Behind the column of a 740 kg hospital cart stands the post that carries its push handle and takes in mains and network.
- It stands on a 20 mm steel foot plate, whose top is the datum.
- The handle's bar lies 792 mm up, and staff push it forward with 300 N. The handle's head plugs into the post's top at 775 mm, by a spigot 111.4 x 51.4 mm and 22 mm long, with two M5 threads 84 mm apart and 12 mm below that top.
- A mains inlet faces the rear, centred at 315 mm, on an 80 mm square plate with four M4 screws on a 64 mm square. Its body is 27.5 x 47.5 mm and reaches 20 mm in.
- A network socket with an M16 x 1.5 thread faces the rear at 395 mm.
- Mains, network and handle cables leave sideways at 55 mm through a grommet for a 40 mm hole.
- 20 a year.

Everything here wants a hollow post with flat faces, so I saw it from rectangular steel tube, 120 x 60 x 4 mm and 775 mm long. It is drilled and tapped, welded to the foot plate and then painted. The tube is its own cable duct, and its inside, as drawn, takes the handle's spigot with 0.3 mm at each side. Bought tube is not so true: its weld seam stands proud inside, and its sides and walls can be some tenths of a millimetre out. So the top 25 mm is ground out inside until the spigot slides in, before the post is welded on.

The push gives 300 N x 0.792 m = 238 N m at the foot. The section modulus, less the tube's rounded corners, is about 27,000 mm³, so the stress is 9 MPa. The 60 mm hole that lets the inlet's body in weakens the rear wall, but the moment is smaller there and the stress stays near 9 MPa.

The 4 mm wall gives the inlet plate's M4 screws more than five turns of thread, and carries the socket's M16 x 1.5 thread directly. The cables' hole is in the side wall, near the neutral axis.

The model, in CadQuery:

```python
"""Pillar. z counts from the floor, and the foot plate's top is at z = 205; the rear is toward +y."""

import cadquery as cq

CASTOR_HIGH = 155
CHASSIS_THICK = 30
FOOT_THICK = 20
CHASSIS_TOP = CASTOR_HIGH + CHASSIS_THICK
FOOT_TOP = CHASSIS_TOP + FOOT_THICK
PILLAR_TUBE = (120, 60, 4)
PILLAR_TOP = 980
INLET_Z = 520
NETWORK_Z = 600
PILLAR_PORT_Z = 260
PORT_D = 40
CLEAR = {2: 2.4, 3: 3.4, 4: 4.5, 5: 5.5, 6: 6.6, 8: 9, 10: 11, 12: 13.5, 16: 17.5}
SIDE = cq.Workplane("XZ")  # x, z; its normal is -y
FRONT = cq.Workplane("YZ")  # y, z; its normal is +x

PLATE_SCREWS = [(x, z) for x in (-32, 32) for z in (-32, 32)]
HANDLE_SCREWS = [(-42, -12), (42, -12)]


def box_tube(size, z0, z1, corner=2.0):
    w, h, wall = size
    base = cq.Workplane("XY", origin=(0, 0, z0))
    outer = base.rect(w, h).extrude(z1 - z0).edges("|Z").fillet(corner * wall)
    inner = (
        base.rect(w - 2 * wall, h - 2 * wall)
        .extrude(z1 - z0)
        .edges("|Z")
        .fillet((corner - 1) * wall)
    )
    return outer.cut(inner)


def make_pillar():
    d = PILLAR_TUBE[1]
    return (
        box_tube(PILLAR_TUBE, FOOT_TOP, PILLAR_TOP)
        .copyWorkplane(SIDE)
        .pushPoints([(0, INLET_Z)])
        .circle(60 / 2)
        .cutBlind(-d)
        .pushPoints([(x, z + INLET_Z) for x, z in PLATE_SCREWS])
        .circle(4 / 2)
        .cutBlind(-d)
        .pushPoints([(0, NETWORK_Z)])
        .circle(16 / 2)
        .cutBlind(-d)
        .pushPoints([(x, z + PILLAR_TOP) for x, z in HANDLE_SCREWS])
        .circle(CLEAR[5] / 2)
        .cutBlind(-d)
        .copyWorkplane(FRONT)
        .pushPoints([(0, PILLAR_PORT_Z)])
        .circle(PORT_D / 2)
        .cutBlind(PILLAR_TUBE[0])  # the wires leave here
    )


result = make_pillar()
```
